- One of four legs under a 31 kg drone, from frame to landing skid, splayed outward by 19°.
- Datum: the point where the leg's axis meets the frame's underside; distances down the axis, in mm.
- Top: a socket with a 25.5 bore from 10 to 46, and an M4 cross bolt at 32.
- Bottom: the skid, a 22.2 round tube, crosses at 471.6. A sleeve joins the two, its bore widening from 25.7 at the skid's crest to 26.5 at its mouth, with an M4 cross bolt 32 above the skid's axis.
- Both bolts run across the aircraft.
- A clamp that fits a 25.4 diameter grips the leg at 268.
- Worst load: a 3 g landing on two legs, 450 N straight up at the skid, which is free to slide sideways.
- Wet grass, grit and detergent. 960 a year.

Splay turns part of the landing load into bending: 450 N × sin 19° = 147 N across the leg. At the upper bolt, 440 mm from the skid, that is 64 N m if nothing else steadies the leg.

Round tube of 25.4 mm fits socket, clamp and sleeve as it comes. With a 1.5 mm wall, and the bolt hole at the most stressed fibres, the section modulus is about 494 mm³. The bending stress is 130 MPa, about half of what 6061-T6 bears before it yields.

The leg is 450.5 mm long. It starts at the socket's floor and ends on the skid's crest, so the load along it passes through its ends and not through the bolts. Both ends are cut square.

Two 4.2 mm cross holes are drilled in a jig, and the edges are brushed. Anodising protects the tube.

The part in CadQuery (millimetres):

```python
"""Leg."""

from math import cos, radians
import cadquery as cq

RAIL = 38.1
RAIL_Z = 480
RAIL_BOTTOM = RAIL_Z - RAIL / 2
LEG_SPLAY = 19
LEG_D = 25.4
GEAR_WALL = 1.5
SKID_Z = 15
SKID_D = 22.225
LEG_REACH = (RAIL_BOTTOM - SKID_Z) / cos(radians(LEG_SPLAY))
LEG_TOP = 10
LEG_BOLT = 32
LEG_LENGTH = LEG_REACH - LEG_TOP - SKID_D / 2
TEE_BOLT = 32

LEG_HOLES = [(0, -z) for z in (LEG_BOLT, LEG_REACH - TEE_BOLT)]


def make_leg():
    tube = (
        cq.Workplane("XY", origin=(0, 0, -LEG_TOP - LEG_LENGTH))
        .circle(LEG_D / 2)
        .circle(LEG_D / 2 - GEAR_WALL)
        .extrude(LEG_LENGTH)
    )
    holes = cq.Workplane("XZ").pushPoints(LEG_HOLES).circle(4.2 / 2).extrude(LEG_D, both=True)
    return tube.cut(holes)


result = make_leg()
```
